The driven pulley of a solar toy car also has to hold one of its thin fibreboard wheels square. 200 a year, one per car.

Datum is the axle's shoulder, measuring outward:

- The axle steps from 3 to 2 mm there; the end is knurled to about 2.15 mm.
- The wheel's inner face, bare fibreboard, sits at 5 mm.
- The belt's middle plane is at 3.2 mm. The rubber belt is 1.5 mm wide and 1.2 mm thick, and each run pulls about 0.41 N.
- The motor's pulley has a 9.2 mm pitch diameter; the reduction is 2.5 to 1.
- The deck's edge lies in the datum plane, 5 mm above the axle, and the axle can shift 0.6 mm toward it.
- A bearing flange with a 3.9 mm mouth takes side thrust just inside the datum.
- The axle is 25 mm above the floor; keep 10 mm clear.
- Stall torque is 6.8 mN·m.

The reduction fixes the pitch diameter at 2.5 x 9.2 = 23 mm. With a 25 mm rim the pulley stays 12.5 mm above the floor.

It is turned in ABS, because its outer face is glued to the wheel and ABS bonds well. That face, 25 mm across, keeps the disc square.

The grooved part is 3.6 mm wide, which centres the groove on the belt plane. It leaves 1.4 mm to the deck's edge, or 0.8 mm with the axle shifted fully inward. A 5 mm neck runs on to the shoulder and takes side thrust on the bearing flange.

The groove is a 40° vee with a 1 mm floor, 0.5 mm below the belt. The belt therefore wedges on the flanks and never bottoms.

The 1.98 mm bore runs the full 5 mm, so the knurl has length to grip against 6.8 mN·m. A small countersink at the neck end leads the axle in.

The part in OpenSCAD (millimetres):

```openscad
// Axle pulley. It stands on its outer face, glued to the wheel, at z = 0; the axle's shoulder, the brief's datum, is at z = 5.

$fn = 96;

IN = 25.4;
eps = 0.01;

WHEEL_Y = 73;  // inner face, from the car's middle
SHOULDER_Y = 68;  // hubs and pulley are pressed home against these shoulders
HUB_BORE = 5 / 64 * IN;  // every pressed plastic bore: under 1% tight on the rod, so that the knurl's crests do the gripping
HUB_D = 5;  // its end runs against the guide tube's flange
HUB_L = WHEEL_Y - SHOULDER_Y;
LEAD_IN = 0.3;
BELT_T = 1.2;
AXLE_PITCH_D = 23;
PULLEY_W = 3.6;
VEE_ANGLE = 40;  // the belt wedges between the grooves' flanks
VEE_FLOOR = 1;
VEE_CLEAR = 0.5;  // from the belt down to the groove's floor
AXLE_PULLEY_D = 25;

// The section of a pulley's groove, from its floor out past the rim.
module groove_section(rim, pitch) {
    floor_r = (pitch - BELT_T) / 2 - VEE_CLEAR;
    top = rim / 2;
    narrow = VEE_FLOOR / 2;
    wide = narrow + (top - floor_r) * tan(VEE_ANGLE / 2);
    translate([0, PULLEY_W / 2])
        polygon([
            [floor_r, -narrow], [top, -wide], [top + 1, -wide],
            [top + 1, wide], [top, wide], [floor_r, narrow]
        ]);
}

module pulley() {
    difference() {
        union() {
            difference() {
                cylinder(h = PULLEY_W, d = AXLE_PULLEY_D);
                rotate_extrude()
                    groove_section(AXLE_PULLEY_D, AXLE_PITCH_D);
            }
            cylinder(h = HUB_L, d = HUB_D);
        }
        translate([0, 0, -eps])
            cylinder(h = HUB_L + 2 * eps, d = HUB_BORE);
        translate([0, 0, HUB_L - LEAD_IN])
            cylinder(h = LEAD_IN + eps, r1 = HUB_BORE / 2, r2 = HUB_BORE / 2 + LEAD_IN + eps);
    }
}

pulley();
```
